Four long screws hold a motor's two end castings against the frame between them. From the seat under the head, each passes 62.5 mm of bracket and frame through 3.4 mm holes, then meets an M3 thread in aluminium that is 9.5 mm long. The head sits in a notch with 3.3 mm of radius and 2.5 mm of height under the next part. At worst a screw sees about 110 N of pull from the shaft's loads, and must keep at least 260 N of clamp so that the joint doesn't slip under peak torque. The notches are open to splashed water. Production takes 400,000 screws a year.

The length decides the fastener: 62.5 mm of grip plus thread makes 68 mm, long for M3, so I have it made. At 400,000 a year it is cold-headed from 23MnB4 wire, thread-rolled, hardened to class 8.8 and plated with zinc-nickel under a black passivation. Blackening alone would cost less, but blackened steel soon rusts in the wet notches. The plating is at most 5 µm thick: it adds four times that, 20 µm, to the thread's pitch diameter, which is just the allowance of an M3 thread rolled to 6g, so the screw still runs freely.

The tip enters the aluminium by 5.5 mm, 1.8 diameters. The thread is 10 mm long, so it can't run out before the joint closes. The plain shank is 2.7 mm, the pitch diameter, because rolling raises the crests from that size.

Tightened to 60% of yield, a screw clamps with 0.6 × 640 × 5.03 = 1,900 N, well over the 370 N that pull and slip need together. The head is 5.6 mm across and 2.4 mm high to fit the notch; it takes about three wire diameters of material, hence two blows. A 2 mm hexagon socket, 1.5 mm deep, lets a slim key drive it from behind.

The model, in FreeCAD:

```python
"""Tie screw."""

import math
import FreeCAD as App
import Part
from FreeCAD import Vector


def polar(radius, angle):
    return radius * math.cos(math.radians(angle)), radius * math.sin(math.radians(angle))


TIE_L, TIE_THREAD, TIE_SHANK, TIE_HEAD, TIE_SOCKET = 68, 10, 2.7, (5.6, 2.4), (2, 1.5)  # M3, longer than stock screws; the plain shank has the pitch diameter; sizes are before plating, 5 µm at most
TIE_CROWN = [Vector(TIE_HEAD[0] / 2 - 1.3 + x, 0, TIE_HEAD[1] - 1.3 + z) for x, z in (polar(1.3, a) for a in (0, 45, 90))]

# Half section (radius, z) of a round body
outline = Part.makePolygon([
    TIE_CROWN[-1],
    *[Vector(x, 0, z) for x, z in [
        (0, TIE_HEAD[1]),
        (0, -TIE_L),
        (1.1, -TIE_L),
        (1.5, 0.4 - TIE_L),
        (1.5, TIE_THREAD - TIE_L),
        (TIE_SHANK / 2, TIE_THREAD - TIE_L),
        (TIE_SHANK / 2, 0),
        (TIE_HEAD[0] / 2 - 0.2, 0),
        (TIE_HEAD[0] / 2, 0.2),
    ]],
    TIE_CROWN[0],
])
crown = Part.Arc(*TIE_CROWN).toShape()
half = Part.Face(Part.Wire([*outline.Edges, crown]))
screw = half.revolve(Vector(0, 0, 0), Vector(0, 0, 1), 360)

socket_radius = TIE_SOCKET[0] / 2 / math.cos(math.radians(30))
corners = [Vector(*polar(socket_radius, a), TIE_HEAD[1]) for a in range(0, 360, 60)]
socket = Part.Face(Part.makePolygon([*corners, corners[0]])).extrude(Vector(0, 0, -TIE_SOCKET[1]))
screw = screw.cut(socket)

result = screw
Part.show(result)
```
